This is the housing of a small electric rotary table; every shaft runs in it. Origin: table axis at the base, x to the right, y to the rear.

- Spindle bearings: 32 x 7 mm from z 23.5, 21 x 5 mm from z 7.3. Between them turns a 25.4 mm wheel.
- Worm shaft along x at y 14.8, z 16. Bearings: 11 x 5 mm from x -19, with a 1.5 mm spring to its left; 13 x 4 mm from x 14, held through a sleeve, 13 mm across and 13 mm long, by an M15 x 1 ring at x 31 to 36.
- Motor 20 mm square, parallel at y -35.1, its face at x -27, on a plate 27.3 mm high that reaches y -7.6 and slides along y to tension the belt; two M3 screws at y -12.5, z 6 and 26 hold it. The encoder behind it fills y -45.6 to -19.6 and is 21 mm high; with its plugs it reaches x 31. A belt 16 mm high over the larger pulley joins the shafts at x -35.5.
- End plates at x -40 and 39; top face at z 32.
- On the top face: a bearing cover with four M2.5 screws, 19 mm from the table axis and 42° to either side of the x axis; a stopper holder with two M5 screws at x ±30, y 13.5.
- Machine bolts at x ±26, y 0: M5 from above or M6 from below.
- Loads: 262 N radial on the upper bearing, 165 N along the worm.
- Dry hall; 1,500 a year.

The motor needs a tunnel right through the housing, and 1,500 a year justifies a die, so I extrude the section in 6063-T6, saw it to 79 mm and mill the rest. The section is 76 mm deep and 32 high, with 2 mm walls around the motor and screw bosses in the tunnel's front corners.

Both spindle seats open upward, 32 mm above a 27 mm wheel chamber above 21 mm, so one set-up can bore them in line. The worm bore widens toward the right, from 9.6 to 15 mm, so it is cut and loaded from that end. The belt pocket is milled from the left.

Some walls are thin: 2 mm between the upper bearing and the tunnel, 1.4 mm behind the belt pocket, 1 mm between the right stopper screw's hole and the M15 thread, 0.5 mm between the left one's and the belt pocket, and 0.4 mm at the very rim of the lower seat, where the worm bore passes. Seating bands stand 0.2 mm proud, so only they need to be flat. The body is anodised with its fits masked.

The model, in CadQuery:

```python
"""Body."""

from math import cos, radians, sin
import cadquery as cq

PITCH = {2: 0.4, 2.5: 0.45, 3: 0.5, 4: 0.7, 5: 0.8, 6: 1, 15: 1}
CORE = {2: 1.6, 2.5: 2.05, 3: 2.5, 4: 3.3, 5: 4.2, 6: 5.2, 15: 14}
POINT = 0.3  # length of a drill's point, in diameters
LEAD_IN = 0.3
EDGE = 0.5
FRONT, REAR, LEFT, RIGHT, HEIGHT = -51, 25, -40, 39, 32
BODY_R = 3
RELIEF, RAMP = 0.2, 0.3  # the seating bands stand proud of the other faces
CHANNEL, BAND_IN, BAND_OUT, FLUTE = 8.3, 9.5, 16.7, 0.6  # a fine flute runs along each side of the channel
SOLE_FRONT, SOLE_REAR, HEEL = -12.2, 9.9, 17.5
WALL, CAVITY_REAR, CAVITY_R = 2, -18, 2  # motor cavity
PORT_R, PORT_BLEND = 2.5, 0.8  # bosses for the side plates' screws
MOUNTS = [(-26, 0), (26, 0)]
MOUNT_THREAD, MOUNT_CBORE, MOUNT_CBORE_DEPTH = 12, 9, 5.5
CENTRING_D, CENTRING_DEPTH = 15, 7
DOWEL_W, DOWEL_RUN, DOWEL_DEPTH = 3, 2, 4  # slots 3 H8 for ISO 2338 dowels
TOP_DOWEL_R, TOP_DOWEL_ANGLE, TOP_DOWEL_DEPTH = 28, 135, 3.8
SOLE_DOWEL_X = -15
WORM_Y, AXIS_Z = 14.8, 16
PORT_INSET, PORT_THREAD = 2.8, 7
LEFT_PORTS = [(FRONT + PORT_INSET, PORT_INSET), (REAR - PORT_INSET, HEIGHT - PORT_INSET)]
RIGHT_PORTS = [(y, HEIGHT - z) for y, z in LEFT_PORTS]
MAIN_BEARING = (20, 32, 7, 23.8, 24.3)
LOWER_BEARING = (12, 21, 5, 14.9, 15.3)
WORM_BEARING = (5, 11, 5, 6.9, 7.2)  # on the left: it floats in its seat
THRUST_BEARING = (5, 13, 4, 7.6, 7.9)  # on the right: both rings are clamped; 215 N of thrust at most, or 2.6 N m on the table
MAIN_Z = 23.5
WORM_BEARING_X = 14
WORM_BEARING_END = WORM_BEARING_X + WORM_BEARING[2]
MAIN_SHOULDER_D, WORM_SHOULDER_D, WORM_BORE_D = 29.5, 9.6, 11.3  # their shoulders bear on the outer rings only, the second through the spring
CHAMBER_D, CHAMBER_Z, CHAMBER_TOP = 27, 11.5, MAIN_Z - EDGE  # room of the wheel and its grease
WORM_SEAT_END = -13
SPRING_L = 1.5
SPRING_X = -WORM_BEARING_END - SPRING_L
RETAINER_D = 15
RETAINER_THREAD = 13
BELT_POCKET_D, BELT_POCKET_X = 17.6, -32.6
MOTOR_X = -27
TENSION_SCREWS = [(-12.5, AXIS_Z - 10), (-12.5, AXIS_Z + 10)]
TENSION_THREAD = 7
SEAT_REAR = -6.5
SEAT_R = 3.5
COVER_SCREW_R = 19
COVER_SCREW_ANGLE = 42
COVER_ANGLES = [COVER_SCREW_ANGLE, 180 - COVER_SCREW_ANGLE, 180 + COVER_SCREW_ANGLE, -COVER_SCREW_ANGLE]
COVER_SCREWS = [(COVER_SCREW_R * cos(radians(a)), COVER_SCREW_R * sin(radians(a))) for a in COVER_ANGLES]
COVER_THREAD = 5.5
FOOT_X = 30
FOOT_Y = 13.5
HOLDER_THREAD = 6.2  # flat-bottomed, to keep a wall over the worm bore
HOLDER_SCREWS = [(-FOOT_X, FOOT_Y), (FOOT_X, FOOT_Y)]


def rounded(corners):
    """A face from corners (x, y) or (x, y, radius)."""
    points = [corner[:2] for corner in corners]
    face = cq.Sketch().polygon(points + points[:1])
    for x, y, radius in [corner for corner in corners if len(corner) == 3]:
        face = face.vertices(cq.selectors.NearestToPointSelector((x, y, 0))).fillet(radius).reset()
    return face


def turned(profile):
    """A solid of revolution about z from corners (diameter, z)."""
    return cq.Workplane("XZ").polyline([(d / 2, z) for d, z in profile]).close().revolve(360, (0, 0), (0, 1))


def drill_depth(d, depth):
    """Depth of the core hole under a blind thread."""
    return depth + 1.5 * PITCH[d] + 0.1


def tapped(d, depth, point=POINT):
    """The room of a blind tapped hole that runs toward -z: thread, core hole and drill point."""
    core, floor = CORE[d], -drill_depth(d, depth)
    return turned([(0, 0), (d, 0), (d, -depth), (core, -depth), (core, floor), (0, floor - point * core)])


def placed(piece, workplane, points):
    """Copies of a piece at points of a workplane, its z along the normal."""
    return workplane.pushPoints(points).eachpoint(lambda loc: piece.val().moved(loc), True)


def across(x):
    """A workplane at x, with y and z as its axes."""
    return cq.Workplane("YZ", origin=(x, 0, 0))


def level(z):
    """A horizontal workplane at z."""
    return cq.Workplane("XY", origin=(0, 0, z))


def flipped(piece):
    """A piece turned upside down."""
    return piece.rotate((0, 0, 0), (1, 0, 0), 180)


def body_section():
    """Outline of the extrusion in y and z."""
    low, high, flute = RELIEF, HEIGHT - RELIEF, (CHANNEL + BAND_IN) / 2
    return [(FRONT, low, BODY_R), (SOLE_FRONT - RAMP, low), (SOLE_FRONT, 0), (SOLE_REAR, 0), (SOLE_REAR + RAMP, low),
            (HEEL - RAMP, low), (HEEL, 0), (REAR, 0, BODY_R), (REAR, high, BODY_R),
            (BAND_OUT + RAMP, high), (BAND_OUT, HEIGHT), (BAND_IN, HEIGHT), (flute, HEIGHT - FLUTE), (CHANNEL, high),
            (-CHANNEL, high), (-flute, HEIGHT - FLUTE), (-BAND_IN, HEIGHT), (-BAND_OUT, HEIGHT), (-BAND_OUT - RAMP, high),
            (FRONT, high, BODY_R)]


def cavity_section():
    """The motor cavity of the extrusion, with a screw boss in each front corner."""
    floor, boss = RELIEF + WALL, 2 * PORT_INSET
    lower = [(FRONT + WALL, boss, PORT_BLEND), (FRONT + boss, boss, PORT_R), (FRONT + boss, floor, PORT_BLEND), (CAVITY_REAR, floor, CAVITY_R)]
    return lower + [(y, HEIGHT - z, r) for y, z, r in reversed(lower)]


def seat_section():
    """The motor plate's seat: the cavity, carried on toward the rear."""
    floor, start = RELIEF + WALL, CAVITY_REAR - CAVITY_R
    return [(start, floor), (SEAT_REAR, floor, SEAT_R), (SEAT_REAR, HEIGHT - floor, SEAT_R), (start, HEIGHT - floor)]


main_d, lower_d, worm_d, thrust_d = MAIN_BEARING[1], LOWER_BEARING[1], WORM_BEARING[1], THRUST_BEARING[1]
core_d, core_end = CORE[RETAINER_D], RIGHT - drill_depth(RETAINER_D, RETAINER_THREAD)
wheel_bore = turned([
    (0, 0), (CENTRING_D + 2 * LEAD_IN, 0), (CENTRING_D, LEAD_IN), (CENTRING_D, CENTRING_DEPTH),
    (lower_d, CENTRING_DEPTH), (lower_d, CHAMBER_Z - LEAD_IN), (lower_d + 2 * LEAD_IN, CHAMBER_Z), (CHAMBER_D, CHAMBER_Z), (CHAMBER_D, CHAMBER_TOP),
    (MAIN_SHOULDER_D, CHAMBER_TOP), (MAIN_SHOULDER_D, MAIN_Z), (main_d, MAIN_Z),
    (main_d, HEIGHT - LEAD_IN), (main_d + 2 * LEAD_IN, HEIGHT), (0, HEIGHT)])
worm_bore = turned([
    (0, LEFT), (WORM_SHOULDER_D, LEFT), (WORM_SHOULDER_D, SPRING_X), (worm_d, SPRING_X),
    (worm_d, WORM_SEAT_END), (WORM_BORE_D, WORM_SEAT_END + POINT * (WORM_BORE_D - worm_d)), (WORM_BORE_D, WORM_BEARING_X),
    (thrust_d, WORM_BEARING_X), (thrust_d, core_end - POINT * (core_d - thrust_d)), (core_d, core_end),
    (core_d, RIGHT - RETAINER_THREAD), (RETAINER_D, RIGHT - RETAINER_THREAD), (RETAINER_D, RIGHT), (0, RIGHT)])
port, tension, cover, holder = tapped(2.5, PORT_THREAD), tapped(3, TENSION_THREAD), tapped(2.5, COVER_THREAD), tapped(5, HOLDER_THREAD, point=0)
outline, cavity, seat = rounded(body_section()), rounded(cavity_section()), rounded(seat_section())

body = across(LEFT).placeSketch(outline).extrude(RIGHT - LEFT)
body = body.cut(across(LEFT).placeSketch(cavity).extrude(RIGHT - LEFT))
# gear bores
body = body.cut(wheel_bore).cut(placed(worm_bore, across(0), [(WORM_Y, AXIS_Z)]))
# belt pocket and seat of the motor plate
belt_pocket = (
    across(LEFT)
    .center((WORM_Y + CAVITY_REAR) / 2, AXIS_Z)
    .slot2D(WORM_Y - CAVITY_REAR + BELT_POCKET_D, BELT_POCKET_D)
    .extrude(BELT_POCKET_X - LEFT)
)
body = body.cut(belt_pocket).cut(across(LEFT).placeSketch(seat).extrude(MOTOR_X - LEFT))
body = body.cut(placed(flipped(tension), across(MOTOR_X), TENSION_SCREWS))
body = body.cut(placed(flipped(port), across(LEFT), LEFT_PORTS)).cut(placed(port, across(RIGHT), RIGHT_PORTS))
# mounting: M5 bolts from above, or M6 from below
body = (
    body
    .copyWorkplane(level(HEIGHT)).pushPoints(MOUNTS)
    .cboreHole(CORE[6], MOUNT_CBORE, MOUNT_CBORE_DEPTH)
    .copyWorkplane(level(HEIGHT - RELIEF)).pushPoints(MOUNTS)
    .cskHole(MOUNT_CBORE, MOUNT_CBORE + 2 * LEAD_IN, 90, 2 * LEAD_IN)
)
body = body.cut(level(0).pushPoints(MOUNTS).circle(6 / 2).extrude(MOUNT_THREAD))
top_dowel = (
    level(HEIGHT)
    .polarArray(TOP_DOWEL_R, TOP_DOWEL_ANGLE, 360, 1)
    .slot2D(DOWEL_RUN + DOWEL_W, DOWEL_W)
    .extrude(-TOP_DOWEL_DEPTH)
)
sole_dowel = level(0).center(SOLE_DOWEL_X, 0).slot2D(DOWEL_RUN + DOWEL_W, DOWEL_W).extrude(DOWEL_DEPTH)
body = body.cut(top_dowel).cut(sole_dowel)
# threads for the bearing cover and the stopper holder
body = body.cut(placed(cover, level(HEIGHT), COVER_SCREWS)).cut(placed(holder, level(HEIGHT), HOLDER_SCREWS))

result = body
```
